Six of these in each robot, 30 a year, connect the thin lower edge of the body shell to the chassis. The shell, with the feet already in it, is pushed on horizontally. A knock on the shell must end in the metal plate, not in the shell's fixings.

Datum: the centre of the skirt's arc, on the bottom plate's top face; heights up from there.
- Plate: rim at radius 279, 3 thick, below the datum; the rim's edges are broken by 0.3 on both faces.
- Skirt: ABS, 3 thick, upright, inner face at radius 286; its lower edge is at −1.
- Nothing may hang below the plate's underside, which is 18 above the floor.
- Wheels and boards leave 25 inward of the rim and 40 upward.

Worst steady push: the robot's full thrust, 160 N, on one foot. The shell weighs about 2 kg.

The foot is a small angle with two curved faces. Printing it in nylon powder needs no tool and gives both curves directly; PA12 is tough enough for knocks.

An upright wall, 30 wide and 4 thick, is bonded to the inside of the skirt up to a height of 30. A lip reaches 1.4 under the skirt's edge, so a blow from below doesn't load the bond alone.

A shelf 8 thick lies on the plate and reaches 11 inward of its rim. Below it the foot stands before the rim with 0.5 of play. A knock closes that gap and goes into the plate: 160 N on 30 × 2.4, the flat between the rim's broken edges, is 2.2 MPa. The foot ends level with the plate's underside.

It does not grip under the plate, so the shell can slide straight on. A chamfer of 1 along the shelf's lower inner and side edges leads it over the rim.

CAD program (CadQuery, mm):

```python
"""Shell foot. Bonded inside the skirt, with its lip under the skirt's edge. It slides onto the bottom plate, whose rim takes a knock.
The origin is on the plate's top face, 268 out from the centre of the skirt's arc; y points outward."""

import cadquery as cq

BOND = 0.1
WALL = 3
SKIRT_Z = 20
SKIRT_R = 289
FOOT_R = 268
FOOT_WIDE = 30
FOOT_HIGH = 30
FOOT_T = 8
FOOT_PLAY = 0.5
BOTTOM_Z = 18
BOTTOM_T = 3
BOTTOM_R = 279
FLOOR = BOTTOM_Z + BOTTOM_T


def disc(radius, z0, z1):
    """A disc about the centre of the skirt's arc, from z0 to z1."""
    return cq.Workplane("XY", origin=(0, -FOOT_R, z0)).circle(radius).extrude(z1 - z0)


r = SKIRT_R - WALL - BOND
foot = (
    disc(r, -BOTTOM_T, FOOT_HIGH)
    .union(disc(r + WALL / 2, -BOTTOM_T, SKIRT_Z - FLOOR - 2 * BOND))
    .cut(disc(r - 4, FOOT_T, FOOT_HIGH))
    .cut(disc(BOTTOM_R + FOOT_PLAY, -BOTTOM_T, 0))
    .intersect(
        cq.Workplane("XY", origin=(0, 0, -BOTTOM_T))
        .box(FOOT_WIDE, 30, 2 * FOOT_HIGH, centered=(True, False, False))
    )
    .edges(cq.selectors.BoxSelector((-FOOT_WIDE, -1, -BOND), (FOOT_WIDE, BOTTOM_R - FOOT_R - 2, BOND)))
    .chamfer(1)
)

result = foot
```
